Sets the exhaust flow in an air speed control, turned by finger. Distances run outward from the edge of its seat.
- Seat: a sharp-edged 3 mm hole, 2.8 mm long, in brass.
- Chamber: 6.5 mm across, from 0 to 9.2. Air leaves it by a 2.5 mm cross hole at 2.2.
- Guide: threaded M5x0.5, from 10.2 to 16. It is pressed in after the needle and must keep the needle from coming out.
- Lock nut on the same thread, up to 19.5.
- Knob: bore 4 H7, 3.2 deep, pressed on last; its lower face is at 19.8 when shut.
- From shut to open: 3 mm, in six turns, with flow rising evenly.
- No leak past the thread at 10 bar, using a 4 x 1.5 O-ring.
- 3,000 a year.

Fine control wants a slow taper. The cone starts at 1.8 mm and reaches the seat's 3 mm after 3 mm of length, exactly the travel. Fully open, 7.07 - 2.54 = 4.5 mm² is free.

Above the shank a collar of 6.3 mm carries the O-ring in a groove 4.1 mm across. In the 6.5 mm chamber that squeezes the cord from 1.5 to 1.2 mm. The ring stays above the cross hole when shut, and its line of contact stays within the chamber when open. The collar is also the safety stop: after 3 mm it meets the guide's lower end. At 10 bar the air pushes out with only 33 N.

Then come a thread relief, M5x0.5 up to a shoulder, and a spigot of 4.03 h6, 3 mm long, for the knob's press fit. All of it is round, so it is turned from free-cutting brass: spigot and thread first, then cone and groove in soft jaws.

The model, in CadQuery:

```python
"""Needle. Its tip on z = 0."""

import cadquery as cq

MOUTH = 0.3
PRESS = 0.03  # of needle guide and knob, which nothing else holds; h6 on the raised size, in H7
M5_FINE = (5, 0.5, 4.5)
STEM_GROOVE_W = 2
ORIFICE_D = 3
ORIFICE_Z = 18
CHAMBER_D = 6.5
NEEDLE_LIFT = 1.5  # half of its travel
NEEDLE_TIP_D, NEEDLE_CONE, NEEDLE_SHANK_D = 1.8, 3, 3.6
NEEDLE_Z = ORIFICE_Z - NEEDLE_CONE + NEEDLE_LIFT
NEEDLE_COLLAR_D, NEEDLE_COLLAR, NEEDLE_GROOVE_D = 6.3, (6.6, 10.2), 4.1
NEEDLE_NECK_D, NEEDLE_NECK_W = 4.3, 1.5  # thread relief
KNOB_Z = 39.3
KNOB_BORE = 4
SPIGOT_L = 3


def ring(bore, d, z0, z1):
    return cq.Workplane("XY", origin=(0, 0, z0)).circle(d / 2).circle(bore / 2).extrude(z1 - z0)


NEEDLE_SHOULDER = KNOB_Z - NEEDLE_Z
NEEDLE_GROOVE = sum(NEEDLE_COLLAR) / 2 - STEM_GROOVE_W / 2


def needle_outside():
    collar, stem, spigot, top = NEEDLE_COLLAR_D / 2, M5_FINE[0] / 2, (KNOB_BORE + PRESS) / 2, NEEDLE_SHOULDER + SPIGOT_L
    cone = NEEDLE_CONE * (NEEDLE_SHANK_D - NEEDLE_TIP_D) / (ORIFICE_D - NEEDLE_TIP_D)
    low, high = NEEDLE_COLLAR
    return [(NEEDLE_TIP_D / 2, 0), (NEEDLE_SHANK_D / 2, cone), (NEEDLE_SHANK_D / 2, low), (collar, low), (collar, high), (stem, high),
            (stem, NEEDLE_SHOULDER - 0.2), (stem - 0.2, NEEDLE_SHOULDER), (spigot, NEEDLE_SHOULDER), (spigot, top - MOUTH), (spigot - MOUTH, top)]


needle = (
    cq.Workplane("XZ")
    .polyline([(0, 0), *needle_outside(), (0, NEEDLE_SHOULDER + SPIGOT_L)])
    .close()
    .revolve(360, (0, 0, 0), (0, 1, 0))
    .cut(ring(NEEDLE_GROOVE_D, CHAMBER_D, NEEDLE_GROOVE, NEEDLE_GROOVE + STEM_GROOVE_W))
    .cut(ring(NEEDLE_NECK_D, CHAMBER_D, NEEDLE_COLLAR[1], NEEDLE_COLLAR[1] + NEEDLE_NECK_W))
)

result = needle
```
